A telescoping driveshaft joins a gearbox to a sprung axle, and this is its sliding inner member, 200 a year. Its two joint centres are 107 mm apart at rest and about 104 to 110 mm as the axle moves. From the first centre, a yoke with a hexagon socket 5.08 mm over flats runs from 7 to 13 mm, with a 2 mm retaining pin across it at 10 mm; the sleeve on the other side opens 33.5 mm short of the second centre, has the same hexagon for 15 mm, then a 6 mm clear bore that ends 7 mm short of that centre. The shaft is greased and carries at most 1 N m.

Both sockets are hexagons, so bright drawn bar, 5 mm over flats, already has the right section and surface. It is sawn to length, drilled once and blackened. A splined shaft would slide as well but would have to be cut.

The length of 84 mm follows from the travel. The bar starts 7 mm from the first joint and ends at 91 mm. With the joints 104 mm apart, 6 mm is left before the sleeve's end; at 110 mm, 14.5 mm is still inside the sleeve. Its corners measure 5.8 mm, so the tip passes the 6 mm bore.

A 2.05 mm hole, 3 mm from the end, takes the pin. The pin does more than stop the bar from sliding out: the bar can turn 1.6° in the yoke's socket before the hexagon bears, but only about 1° before it meets the pin, so the pin takes the torque first. At 1 N m that is 1,000 / 5 = 200 N of shear at each side of the bar, or 64 MPa in the 2 mm pin, which is little for steel. The free bar sees 1,000 / (0.189 x 5³) = 42 MPa, and the edge of the pin's hole about four times that, 170 MPa. C45 yields at 340 MPa or more, so plain C45 without hardening is enough.

CAD program (CadQuery, mm):

```python
"""Middle slip bar. Its pinned end lies on z = 0, 7 mm from the first joint's centre; it runs toward -z, to the second joint."""

import math
import cadquery as cq

PIN_HOLE = 2.05
THROAT = 7
SCREW_PIN_AT = 10
SLIP_HEX = 5

SLIP_BARS = {"front": 65, "middle": 84, "rear": 35.5}  # 8 mm and more stay in the sleeve at full travel
length = SLIP_BARS["middle"]

bar = cq.Workplane("XY").polygon(6, SLIP_HEX / math.cos(math.pi / 6)).extrude(-length)
pin_hole = (
    cq.Workplane("XZ", origin=(0, SLIP_HEX / 2, THROAT - SCREW_PIN_AT))
    .circle(PIN_HOLE / 2)
    .extrude(SLIP_HEX)
)

result = bar.cut(pin_hole)
```
